Needed: the fast shaft of a compact robot joint, which takes the motor's torque to the reducer's wave generator. Distances are from its reducer end.

- Wave generator hub: bore 8, from 0 to 11.1, held by two M3 set screws in the hub.
- Ball bearings 12 x 21 x 5, from 14.6 to 19.6 and from 47.6 to 52.6; a spring washer loads the second one toward the reducer.
- Motor rotor: bore 26, outside 33.8, 18 long, from 23.6 to 41.6, glued on from the second bearing's end.
- A 4 mm encoder rod runs through the middle and turns at one eightieth of the speed; it must not touch.
- 2,400 rpm, 0.6 N m at peak.
- The year's quantity is 240.

The encoder rod decides that the shaft is hollow. A 5 mm bore leaves 0.5 mm all round the rod. The thinnest place is then the 8 mm end with a 1.5 mm wall, where 0.6 N m makes about 7 MPa in shear.

C45 bar suits it: the set screws need steel to bite on, and turning keeps both bearing seats and the rotor seat on one axis.

Diameters fall away from the middle toward both ends, so each part slides on from its own side. A 29 mm collar, 2 mm thick, stops the rotor and stays inside the rotor's own diameter. The rotor seat is 25.96, which leaves room for glue. Shoulders of 14.5 mm hold the bearings by their inner rings only. The bearing seats are 12.01, a light press.

The part in CadQuery (millimetres):

```python
"""Rotor shaft. Its reducer end lies at z = 33.4, and z runs from there toward the second bearing."""

import cadquery as cq

BEARING_GRIP = 0.01
BALL = (12, 21, 5)  # bearing 6801
CUP_Z = 12
CUP_L = 21.4
WAVE_L = 11.1
WAVE_BORE = 8
SPLINE_Z = CUP_Z + CUP_L
FRONT_BALL_Z = 48
STATOR_Z = 59
REAR_BALL_Z = 81
STATOR_L = 14
ROTOR_BORE = 26


def stepped(start, steps, edge):
    """A turned profile (diameter, z) from steps (diameter, end), with each free corner broken by edge."""
    line = []
    for k, (d, end) in enumerate(steps):
        free = [not 0 <= n < len(steps) or d - steps[n][0] > 2 * edge for n in (k - 1, k + 1)]
        line += [(d - 2 * edge, start), (d, start + edge)] if free[0] else [(d, start)]
        line += [(d, end - edge), (d - 2 * edge, end)] if free[1] else [(d, end)]
        start = end
    return line


ROTOR_Z, ROTOR_L = STATOR_Z - 2, STATOR_L + 4
ROTOR_SHAFT = stepped(SPLINE_Z, [(WAVE_BORE - 0.01, SPLINE_Z + WAVE_L), (BALL[0] + BEARING_GRIP, FRONT_BALL_Z + BALL[2]), (14.5, ROTOR_Z - 2), (29, ROTOR_Z),
                                 (ROTOR_BORE - 0.04, ROTOR_Z + ROTOR_L), (14.5, REAR_BALL_Z), (BALL[0] + BEARING_GRIP, REAR_BALL_Z + BALL[2])], 0.3)
ROTOR_SHAFT_BORE = 5


def make_rotor_shaft():
    bore = [(ROTOR_SHAFT_BORE, ROTOR_SHAFT[-1][1]), (ROTOR_SHAFT_BORE, ROTOR_SHAFT[0][1])]
    return (
        cq.Workplane("XZ")
        .polyline([(d / 2, z) for d, z in ROTOR_SHAFT + bore])
        .close()
        .revolve(360, (0, 0, 0), (0, 1, 0))
    )


result = make_rotor_shaft()
```
